A climbing robot's welded frame has two long rails. Cross members join them and carry the posts and pivot lugs that stand between them.

Datum: midway between the rails, level with their top faces.

- The rails are 6061 box tube, 40 wide, 60 high, 3 mm wall. Their inner faces lie at 90 mm to each side.
- Posts and lugs are welded on top, on the centre line. The largest post foot is 40 across and 60 along the rails, and needs support under all its walls.
- The top must be level with the rails.
- Worst load: 1.75 kN straight down at mid-span, when the robot is jacked off its magnets.
- Room: 60 mm down from the datum and 80 mm along the rails.
- Outdoors, in sea air; the frame is painted after welding.
- Eight a year.

The member fills a 180 mm gap and has to weld to 6061 rails, so I saw it from 6061-T6 box tube. No machining is needed beyond two square cuts and one drilled vent.

The tube lies flat, 60 along the rails and 40 high. The 60 puts its two side walls under two opposite walls of the largest post. The 40 leaves 20 mm of rail face below it for the lower weld. The wall is 3 mm, like the rails', so both sides of the weld heat alike.

Taken as simply supported, 1.75 kN at mid-span gives 1750 × 180 / 4 = 79 Nm. The section modulus is 7.2 cm³, so the stress is 11 MPa, low even for metal softened by welding. A solid bar would only add weight. The ends are closed by the rails. With no other opening, air heated by the welding would blow out through the last of the weld. So a 4 mm vent is drilled through the lower wall at mid-length before welding; even three times the stress at its edge is only 33 MPa.

CAD program (CadQuery, mm):

```python
"""Tie, drawn on end: x runs along the rails, y up, and z across from one rail's inner face.
The brief's datum is at (0, 20, 90)."""

import cadquery as cq

TUBE_W = 40
TUBE_H = 60
TUBE_WALL = 3
TUBE_R = 1
RAIL_X = 110
VENT_D = 4  # lets out the air that the welding heats


def tube(w, h, length):
    """Box tube along z, from 0."""
    bore = cq.Workplane("XY").rect(w - 2 * TUBE_WALL, h - 2 * TUBE_WALL).extrude(length)
    return cq.Workplane("XY").rect(w, h).extrude(length).edges("|Z").fillet(TUBE_R).cut(bore)


TIE_L = 2 * RAIL_X - TUBE_W


def make_tie():
    vent = (
        cq.Workplane("XZ", origin=(0, -TUBE_W / 2, TIE_L / 2))  # through the lower wall only
        .circle(VENT_D / 2)
        .extrude(3 * TUBE_WALL / 2, both=True)
    )
    return tube(TUBE_H, TUBE_W, TIE_L).cut(vent)


result = make_tie()
```
